A dark trim band runs round a delivery robot's white ABS body, and this is its length along the left side. From the floor and the robot's middle, the skin is flat 300 mm out as far as 316 mm fore and aft and then turns round 135 mm corners to seams 413 mm fore and aft; the band meets a nose band from 343 to 427 mm up and a tail band from 385 to 427, and two ultrasonic sensors look through it, 290 and 190 mm ahead of the middle and 385 mm up, each with two 19 mm heads 25 mm apart. It carries no load but stands in sun and rain, and 60 are needed a year.

A metal band about 850 mm long would grow some 2 mm less than the ABS body over 40 K and work its bond loose. This one is ABS too, 1 mm thick, so both grow together and thin tape can hold it.

It is cut flat with all its holes, and only the two ends are bent hot over a form to follow the corners. That needs no moulding tool. Each end stops just short of the seam, so the body panels still come apart.

The upper edge runs level. The lower edge climbs 42 mm between 185 and 5 mm ahead of the middle, eased by 250 mm radii, so the band leaves the nose 84 mm high and reaches the tail 42 mm high. The climb begins at the rear sensor, where some 29 mm of band still remain below the holes. These are 19.6 mm, which leaves 0.3 mm round each head. The band is painted grey.

CAD program (build123d, mm):

```python
"""Left belt."""

import math
from functools import cache
from build123d import *

HALF_W, HALF_L, END_R, CORNER_R = 300, 472, 800, 135
END_CENTRE = END_R - HALF_L
CORNER_X = HALF_W - CORNER_R
CORNER_Y = math.sqrt((END_R - CORNER_R) ** 2 - CORNER_X ** 2) - END_CENTRE
SEAM_Y = 413
SEAM_ANGLE = math.degrees(math.asin((SEAM_Y - CORNER_Y) / CORNER_R))
BELT_LOW, BELT_HIGH, BELT_T, TAPE = 343, 427, 1, 0.2
BELT_Z = (BELT_LOW + BELT_HIGH) / 2
BELT_RISE = (-185, -5)  # where the belt's lower edge climbs to its middle
SONAR_PITCH = 25
SONAR_D = 19
SIDE_SONAR_Y = (-290, -190)
ROOF_TOP = 803
UP = (0, 0, 1)
LEFT = (1, 0, 0)
AFT = (0, 1, 0)
BOTH = (1, -1)
UNDER = (Align.CENTER, Align.CENTER, Align.MAX)
CUT, KEEP = Mode.SUBTRACT, Mode.INTERSECT


def at(x, y, z, way=UP):
    """A place whose z axis points the given way."""
    across = LEFT if abs(way[0]) < 1e-6 else Vector(UP).cross(Vector(way))
    return Plane((x, y, z), across, way).location


def moved(places, rise):
    return [p * Pos(0, 0, rise) for p in places]


def polar(radius, degrees, centre=(0, 0)):
    return centre[0] + radius * math.cos(math.radians(degrees)), centre[1] + radius * math.sin(math.radians(degrees))


def holes(places, d, depth, above=0):
    with Locations(*moved(places, above)):
        Cylinder(d / 2, depth + above, align=UNDER, mode=CUT)


def outline(points):
    """A polygon; a third number at a corner rounds it."""
    with BuildSketch() as s:
        with BuildLine():
            Polyline(*[p[:2] for p in points], close=True)
        make_face()
        for x, y, r in (p for p in points if len(p) == 3):
            fillet(s.vertices().sort_by_distance((x, y, 0))[0], r)
    face = s.sketch.face()
    return face if face.normal_at().Z > 0 else -face


def prism(face, axis, span, mode=Mode.ADD):
    """Extrudes a section along an axis; it is drawn in (y, z), (x, z) or (x, y)."""
    plane = {"x": Plane.YZ.offset(span[0]), "y": Plane.XZ.offset(-span[0]), "z": Plane.XY.offset(span[0])}[axis]
    extrude(plane * face, span[1] - span[0], dir={"x": LEFT, "y": AFT, "z": UP}[axis], mode=mode)


@cache
def plan(inset=0):
    """The body from above, inset from its skin."""
    blend = math.degrees(math.atan2(CORNER_Y + END_CENTRE, CORNER_X))
    with BuildSketch() as s:
        with BuildLine():
            for k, turn in ((1, 0), (-1, 180)):
                Line((k * (HALF_W - inset), -CORNER_Y), (k * (HALF_W - inset), CORNER_Y))
                CenterArc((k * CORNER_X, k * CORNER_Y), CORNER_R - inset, turn, blend)
                CenterArc((0, -k * END_CENTRE), END_R - inset, turn + blend, 180 - 2 * blend)
                CenterArc((-k * CORNER_X, k * CORNER_Y), CORNER_R - inset, turn + 180 - blend, blend)
        make_face()
    face = s.sketch.face()
    return face if face.normal_at().Z > 0 else -face


def band(inset, t, span, mode=Mode.ADD):
    """An upright wall that follows the body."""
    prism(plan(inset) - plan(inset + t), "z", span, mode)


def corner_ray(sx, sy, angle):
    """Two points on a line square to the skin at one of the body's corners, inside and outside."""
    return [(sx * x, sy * y) for x, y in (polar(r, angle, (CORNER_X, CORNER_Y)) for r in (CORNER_R - 30, CORNER_R + 30))]


def heads(places):
    """The two heads of each ultrasonic pair."""
    return [p * Pos(k * SONAR_PITCH / 2, 0, 0) for p in places for k in BOTH]


SIDE_SONARS = {k: [at(k * (HALF_W + TAPE + BELT_T), y, BELT_Z, (k, 0, 0)) for y in SIDE_SONAR_Y] for k in BOTH}


def side_belt():
    a, b = BELT_RISE
    band(-TAPE - BELT_T, BELT_T, (BELT_LOW, BELT_HIGH))
    prism(outline([*corner_ray(1, -1, SEAM_ANGLE - 0.3), (END_R, 0), *corner_ray(1, 1, SEAM_ANGLE - 0.3)[::-1]]), "z", (0, ROOF_TOP), KEEP)
    prism(outline([(a - 50, 0), (END_R, 0), (END_R, BELT_Z), (b, BELT_Z, 250), (a, BELT_LOW, 250), (a - 50, BELT_LOW)]), "x", (0, END_R), CUT)
    holes(heads(SIDE_SONARS[1]), SONAR_D + 0.6, 5, 1)


with BuildPart() as p:
    side_belt()

result = p.part
```
